This is the floor of a quadcopter's body, 3,000 a year. Datum: centre line x = 0, y toward the tail.

- Arm clamps, 10 × 36 mm, stand 42 and 80 mm along axes from y = −81 (65° off the nose) and y = 9 (50° off the tail), both sides. Each needs M3 at 0 and ±14 across.
- M3 posts: (±14, −112), (±40, 1), (±22, 66), (±19, 185), (±50, −48), (±50, 32).
- M3 for the pod: (±37, −16), (±37, 10).
- M3 for boards: 30.5 square at (0, −33), 20 square at (0, 156).
- 2.2 mm screws: (±7.5, 187).
- Grommet, 8 mm hole: (−17, 124).
- Capacitor, 18 mm, tied at y = 32.
- Solder joints hang at (±12, −0.5).

The controller sheds 35 W into the plate. A landing arm pulls 2.6 kN in its plane.

The plate must be strong, conduct heat and carry dozens of holes. Sheet 7075-T6, laser-cut and anodised, does all three without a tool.

Four wings, 44 mm wide, follow the arms out to 88 mm, just past the outer clamps. Between the clamps a 16 mm square window saves weight. In the 28 mm left there, 2 mm thick, the pull alone makes 2.6 kN / 56 mm² = 46 MPa. The sheet also bends between the clamps, which a drop test must judge.

M3 holes are 3.4 mm, so that posts and clamps find their places. A 36 × 12 mm window keeps the metal away from the solder joints, and a 26 × 20 mm one near the nose lets in cooling air. Two slots take the capacitor's tie. The tail narrows to 50 mm, enough for its posts. Outline and windows get a 0.3 mm chamfer, because wires and hands pass them.

The part in CadQuery (millimetres):

```python
"""Lower plate."""

from math import cos, radians, sin
import cadquery as cq

FRONT_ROOT, REAR_ROOT = -81, 9
FRONT_SWEEP, REAR_SWEEP = 65, 50  # off the centre line
M3_CLEAR = 3.4
M2_CLEAR = 2.4
TUBE_START = 34
KEY_IN = 8
CLAMP_BOLT = 14
CLAMPS_AT = (TUBE_START + KEY_IN, 80)
PLATE_T = 2
PLATE_R = 4
WINDOW_R = 4
EDGE_BREAK = 0.3
NOSE_Y, TAIL_Y, BODY_HALF, TAIL_HALF, TAIL_FROM, WING_HALF, WING_END = -121, 192, 55, 25, 118, 22, 88
DECK_POSTS = [(side * x, y) for x, y in ((14, -112), (40, 1), (22, 66)) for side in (-1, 1)]
TAIL_POSTS = [(side * 19, TAIL_Y - 7) for side in (-1, 1)]
PAYLOAD_Y, PAYLOAD_PITCH = -8, (100, 80)  # payload mount: two M3 on each side of the pod, open below
HOLDER_RIB_X = 7.5
TAIL_SCREWS = [(side * HOLDER_RIB_X, TAIL_Y - 5) for side in (-1, 1)]
TIE_Y = 32
POD_CABLE_HOLE = (-17, 124)
POD_CABLE_D = 8
STACK_Y = -33
STACK_PITCH = 30.5
REAR_PAD_Y = 32.5
CAPACITOR_D = 18
VTX_Y = 156
VTX_PITCH = 20
POD_AT = (0, -4, -38)
POD_EARS = [(side * 37, y) for y in (-12, 14) for side in (-1, 1)]


def polar(length, angle):
    return length * cos(radians(angle)), length * sin(radians(angle))


def corners(x, y):
    return [(i * x, j * y) for j in (-1, 1) for i in (-1, 1)]


ARM_PLAN = ((FRONT_ROOT, -90 - FRONT_SWEEP), (REAR_ROOT, 90 + REAR_SWEEP), (REAR_ROOT, 90 - REAR_SWEEP), (FRONT_ROOT, FRONT_SWEEP - 90))


def on_arm(k, along, across=0):
    """A point of arm k in plan."""
    root, heading = ARM_PLAN[k]
    (ax, ay), (bx, by) = polar(along, heading), polar(across, heading + 90)
    return ax + bx, root + ay + by


ROOT_BOLTS = [on_arm(k, at, side * CLAMP_BOLT) for k in range(4) for at in CLAMPS_AT for side in (-1, 1)]
ROOT_KEYS, OUTER_CLAMPS = ([on_arm(k, at) for k in range(4)] for at in CLAMPS_AT)
PAYLOAD_POSTS = [(x, PAYLOAD_Y + y) for x, y in corners(PAYLOAD_PITCH[0] / 2, PAYLOAD_PITCH[1] / 2)]
STACK_HOLES = corners(STACK_PITCH / 2, STACK_PITCH / 2)


def window(at, wide, long, angle=0):
    """A cutter for a window with rounded corners."""
    return (
        cq.Workplane("XY")
        .box(wide, long, PLATE_T, centered=(True, True, False))
        .edges("|Z")
        .fillet(WINDOW_R)
        .rotate((0, 0, 0), (0, 0, 1), angle)
        .translate((at[0], at[1], 0))
    )


def plate_blank():
    """The outline, with its windows and broken edges."""
    def edge_at(k, across, x=None, y=None):
        (x0, y0), (x1, y1) = on_arm(k, 0, across), on_arm(k, 1, across)
        return on_arm(k, (x - x0) / (x1 - x0) if y is None else (y - y0) / (y1 - y0), across)

    left = [edge_at(3, -WING_HALF, y=NOSE_Y), on_arm(3, WING_END, -WING_HALF), on_arm(3, WING_END, WING_HALF), edge_at(3, WING_HALF, x=BODY_HALF),
            edge_at(2, -WING_HALF, x=BODY_HALF), on_arm(2, WING_END, -WING_HALF), on_arm(2, WING_END, WING_HALF), (TAIL_HALF, TAIL_FROM), (TAIL_HALF, TAIL_Y)]
    blank = (
        cq.Workplane("XY", origin=(0, 0, PLATE_T))
        .polyline(left + [(-x, y) for x, y in reversed(left)])
        .close()
        .extrude(-PLATE_T)
        .edges("|Z")
        .fillet(PLATE_R)
    )
    for k, (_, heading) in enumerate(ARM_PLAN):
        blank = blank.cut(window(on_arm(k, sum(CLAMPS_AT) / 2), 16, 16, heading))
    for y, wide, long in ((-88, 26, 20), (STACK_Y + REAR_PAD_Y, 36, 12)):  # cooling air, and room under the solder joints
        blank = blank.cut(window((0, y), wide, long))
    return blank.faces("|Z").edges().chamfer(EDGE_BREAK)


M3_HOLES = [
    *ROOT_BOLTS, *ROOT_KEYS, *OUTER_CLAMPS, *DECK_POSTS, *TAIL_POSTS, *PAYLOAD_POSTS,
    *[(x, STACK_Y + y) for x, y in STACK_HOLES],
    *[(x, VTX_Y + y) for x, y in corners(VTX_PITCH / 2, VTX_PITCH / 2)],
    *[(x, POD_AT[1] + y) for x, y in POD_EARS],
]

result = (
    plate_blank()
    .pushPoints(M3_HOLES)
    .hole(M3_CLEAR)
    .pushPoints(TAIL_SCREWS)
    .hole(M2_CLEAR)
    .pushPoints([POD_CABLE_HOLE])
    .hole(POD_CABLE_D)
    .pushPoints([(side * (CAPACITOR_D / 2 + 1.7), TIE_Y) for side in (-1, 1)])  # capacitor tie
    .slot2D(7, 3.4, 90)
    .cutThruAll()
)
```
